When our floating pool robot meets a wall, a free-turning wheel at each bow corner should touch first and roll along it. Please design that wheel; we need 40,000 a year.

It turns on a fixed upright axle, 6.0 mm across at its lower end and 6.1 mm at the top. A 9 mm shoulder above and a 9 mm screw washer below leave 6.8 mm between them. Measured from the axle's centre, the deck's side lies 23 mm outboard and the foremost fixed part 19.5 mm ahead, so the wheel must reach past both. The hull behind it begins at 27 mm.

The steady push is about 1 N, but a bump at full speed can reach 60 N on one wheel. It runs wet, in chlorinated water and sun, and nobody will ever grease it.

Acetal runs wet on a plastic axle without grease, and one injection-moulded piece needs no bush. Sun makes plain acetal chalk and crack, and chlorine slowly attacks it, so the wheel needs a black, UV-stabilised copolymer grade, which stands up to both better.

The diameter is 50 mm: 2 mm past the deck's side and 2 mm clear of the hull behind. The wheel is 6 mm high, which leaves 0.8 mm of end play, and its 6.4 mm bore runs with 0.3 to 0.4 mm of play, so grit doesn't lock it.

Both faces are cored 2 mm deep. What remains is a 2 mm web between a hub wall of 1.6 to 1.9 mm and a rim of 1.4 mm at the faces to 2.2 mm at the web, all of similar thickness, so the wheel cools evenly and stays round. At the hub a 60 N bump loads the web over 10.2 x 2 mm, about 3 MPa.

The tread is crowned by 0.6 mm. It touches the wall at mid-height, and the mould parts along the crown and needs no slide.

CAD program (OpenSCAD, mm):

```openscad
// Bow wheel.

$fn = 180;

AXLE_BORE = 6.4;
ROLLER_H = 6;
WHEEL_D = 50;
d = WHEEL_D;

r = d / 2;
hub = AXLE_BORE / 2 + 1.6;
rim = d / 2 - 2;

crown = 0.6;  // rise of the tread at mid-width
crown_r = (pow(ROLLER_H / 2, 2) + pow(crown, 2)) / (2 * crown);
crown_a = asin(ROLLER_H / 2 / crown_r);
steps = 16;
eps = 0.01;

module blank() {
    polygon(concat(
        [for (i = [0:steps])
            let (a = crown_a * (2 * i / steps - 1))
            [r - crown_r + crown_r * cos(a), ROLLER_H / 2 + crown_r * sin(a)]],
        [[AXLE_BORE / 2, ROLLER_H], [AXLE_BORE / 2, 0]]
    ));
}

module core() {
    polygon([
        [hub, -eps], [rim, -eps], [rim, 0],
        [rim - 0.3, 2], [hub + 0.3, 2], [hub, 0]
    ]);
}

rotate_extrude()
    difference() {
        blank();
        // cored from both faces
        core();
        translate([0, ROLLER_H]) mirror([0, 1]) core();
    }
```
